We need a holder for the ultrasonic sensor at the front of a small robot, 150 a year. It stands on a tray behind the bumper and lifts the sensor above it.

Heights are from the tray's top face, and y is forwards from mid-wheelbase. The tray has M3 threads at x = ±12, y = 179. The sensor board is 51 × 24 mm. Two M2.5 threaded spacers on its back, at x = ±15 and 55.5 mm high, end at y = 192. A lamp lead runs straight back through the holder's place on the centreline, 20.5 mm high, in a rubber grommet made for a 12 mm hole.

The deck above leaves 75 mm of height. Hands reaching in may push the sensor with 50 N. The room is dry.

Two screws below and two in front ask for no more than an L. It is laser cut from 5052-H32, bent once and powder coated.

The upright leg's front face stands at y = 192, so the sensor's spacers sit straight on it. The leg is 62 mm high, just enough to surround the sensor's screws. At 40 mm wide it holds both screw pairs, and it leaves 14 mm of metal on each side of the grommet's 12 mm hole.

The hand load sets the thickness. 50 N at the sensor's top edge makes about 3,300 N mm at the foot. Across the two foot holes, 2.5 mm sheet gives 3,300/(33 × 2.5²/6) = 96 MPa, against a yield of about 193. In 1.5 mm sheet it would be 267 MPa, and the bracket would stay bent.

The foot points backwards, away from the bumper, so its screws can be reached from above.

CAD program (build123d, mm):

```python
"""Sonar bracket."""

import math
from typing import NamedTuple
from build123d import *

CLEAR = {2.5: 2.9, 3: 3.4}
DOWN = (0, 0, -1)


class Bore(NamedTuple):
    at: tuple
    along: tuple
    d: float
    depth: float
    sink: float = 0
    tap: float = 0
    thread: float = 0
    ream: bool = False
    blind: bool = False


def pair(x, y):
    return [(x, y), (-x, y)]


PLATE_Z, PLATE_T = 50, 3  # the robot's lower plate, under the tray: its underside's height above the floor, and its thickness
BEAM_Z = PLATE_Z + PLATE_T
RISER_H = 35
SHEET_T = 1.5  # bent_section's default; this bracket is BRACKET_T thick
TRAY_T = 3
TRAY_Z = BEAM_Z + RISER_H
TRAY_TOP = TRAY_Z + TRAY_T
BRACKET_SCREWS = pair(12, 179)
PANEL_Z = 23.5
SONAR_Y = 196
SONAR_Z = 146.5
SONAR_LEG = 4
SONAR_SCREW_X = 15
BRACKET_W = 40
BRACKET_T = 2.5
GROMMET_SEAT = 12
BRACKET_Y = SONAR_Y - SONAR_LEG - BRACKET_T / 2
BRACKET_LINE = [(173, BRACKET_T / 2), (BRACKET_Y, BRACKET_T / 2), (BRACKET_Y, 62)]


def cutter(b):
    """The room that a hole takes, hanging from z = 0."""
    r, top = b.d / 2, (b.tap or b.d) / 2
    mouth = [(b.sink / 2, 0), (top, top - b.sink / 2)] if b.sink else [(top, 0)]
    thread = [(top, -b.thread)] + [(r, -b.thread)] * (b.thread < b.depth) if b.tap else []
    floor = [(r, -b.depth)] * (b.thread < b.depth) + [(0, -b.depth - b.blind * r / math.tan(math.radians(59)))]
    return Solid.revolve(Face(Wire.make_polygon([(x, 0, z) for x, z in [(0, 0), *mouth, *thread, *floor]])), 360, Axis.Z)


def drill(bores):
    """Cuts holes into the part in hand."""
    add([facing(b.at, -Vector(b.along)) * cutter(b) for b in bores], mode=Mode.SUBTRACT)


def facing(at, z_dir, x_dir=None):
    return Plane(at, x_dir=x_dir, z_dir=z_dir).location


def polygon(points, radius=0, plane=Plane.XY):
    """A face with straight sides; radius rounds all corners, or each its own."""
    turn = sum(a[0] * b[1] - b[0] * a[1] for a, b in zip(points, points[1:] + points[:1]))
    with BuildSketch(plane) as face:
        Polygon(*(points if turn > 0 else points[::-1]), align=None)
        for point, r in zip(points, radius if isinstance(radius, list) else [radius] * len(points)):
            if r:
                fillet(face.vertices().sort_by_distance((*point, 0))[0], r)
    return face.sketch


def bent_section(line, plane, t=SHEET_T):
    """Sheet bent along a middle line, to an inside radius of its thickness."""
    points = [Vector(*p) for p in line]
    ways = [(b - a).normalized() for a, b in zip(points, points[1:])]
    sides, radii = [], []
    for side in (1, -1):
        normals = [Vector(-w.Y, w.X) * side for w in ways]
        shifts = [normals[0], *((a + b) / (1 + a.dot(b)) for a, b in zip(normals, normals[1:])), normals[-1]]
        sides += [tuple(p + s * t / 2)[:2] for p, s in zip(points, shifts)][::side]
        radii += [0, *(t + t * (a.cross(b).Z * side < 0) for a, b in zip(ways, ways[1:])), 0][::side]
    return polygon(sides, radii, plane)


with BuildPart() as bracket:
    extrude(bent_section(BRACKET_LINE, Plane.YZ, BRACKET_T), BRACKET_W / 2, both=True)
    drill([Bore((0, BRACKET_Y + BRACKET_T / 2, PANEL_Z - TRAY_T), (0, -1, 0), GROMMET_SEAT, BRACKET_T)])
    drill([Bore((x, y, BRACKET_T), DOWN, CLEAR[3], BRACKET_T) for x, y in BRACKET_SCREWS])
    drill([Bore((x, BRACKET_Y + BRACKET_T / 2, z), (0, -1, 0), CLEAR[2.5], BRACKET_T) for x, z in pair(SONAR_SCREW_X, SONAR_Z - TRAY_TOP)])

result = bracket.part
```
